Each wrist seam of our robot arm has eight countersunk M3 screws round it. Please design the ring that covers them and keeps dust, oil mist and splashes out.

It sits on a round seat Ø82 and 9 mm wide. The screw heads lie 0.2 mm below the seat, along its middle. On one side the seat ends at a fixed shoulder of Ø84 or Ø85. On the other side, 0.5 mm beyond the seat's end, a Ø86 housing turns at up to 240°/s, and the ring must never rub on it. From this end a notch for an index pin, 3 mm wide and 4.5 mm long, runs into the seat and right through its wall. A fixed Ø80 flange closes the notch's end up to 1 mm below the seat; that last 1 mm is open to the gap. It carries no load. A service engineer takes it off by hand and puts it back. We need 450 a year in blue, and 150 more in grey for one further seam of the same size.

A ring that seals, stays put without fasteners and comes off by hand should be elastic. I choose NBR, which stands oil mist, pressed in a two-part mould.

The bore is 80.3 mm, so on the Ø82 seat the ring is stretched by 2.1%. That holds it down over the screw heads all round. It is 8.8 mm wide on the 9 mm seat: 0.1 mm is free at each side, and the 0.5 mm gap to the turning housing stays open.

The ring alone does not seal the index pin's notch. It covers it from above, but at the seat's end it leaves an opening 3 mm wide and 1 mm high, through which splashes and oil mist would get in under the ring. I therefore have the notch filled over its whole 3 x 4.5 mm with oil-resistant, neutral-curing silicone, flush with the seat and with its end, so that none stands in the gap to the turning housing. The ring goes on once the silicone has cured, so that it doesn't stick and still comes off by hand. The filling stays in place when only the ring is taken off, and is renewed whenever the seam has been parted.

The ring is 2.35 mm thick, Ø85 as moulded. Fitted, it measures about Ø86.6 and so stands slightly proud of both neighbours. Its two outer edges have 0.5 mm chamfers. The section is a plain rectangle otherwise, with no lip to tear when it is pulled off.

CAD program (build123d, mm):

```python
"""Small band."""

import math
from types import SimpleNamespace as Sizes
from build123d import *

LEAD_IN = 0.5
SMALL_SEAM = Sizes(d=84, band=85, seat=82, bore=74, width=9, n=8, m=3, screw=10)
BAND_STRETCH, BAND_SIDE = 0.0205, 0.1  # a band is made this share smaller than its seat


def chamfered(points):
    """(diameter, z) corners of a turned outline; a third number chamfers that corner."""
    out = []
    for k, (d, z, *size) in enumerate(points):
        if not size:
            out.append((d, z))
            continue
        for other in (points[k - 1], points[(k + 1) % len(points)]):
            dr, dz = (other[0] - d) / 2, other[1] - z
            share = size[0] / math.hypot(dr, dz)
            out.append((d + 2 * dr * share, z + dz * share))
    return out


def section(points):
    """Half section for a revolve about z."""
    with BuildSketch(Plane.XZ) as half:
        Polygon(*[(d / 2, z) for d, z in chamfered(points)], align=None)
    return half.sketch


def ring(d, bore, z0, z1, edge=0):
    corner = (edge,) if edge else ()
    return section([(bore, z0), (d, z0, *corner), (d, z1, *corner), (bore, z1)])


seam = SMALL_SEAM  # silicone fills the index pin's notch in its seat, so the bore stays plain

with BuildPart() as part:
    revolve(ring(seam.band, round(seam.seat * (1 - BAND_STRETCH), 1), BAND_SIDE, seam.width - BAND_SIDE, LEAD_IN), Axis.Z)

result = part.part
```
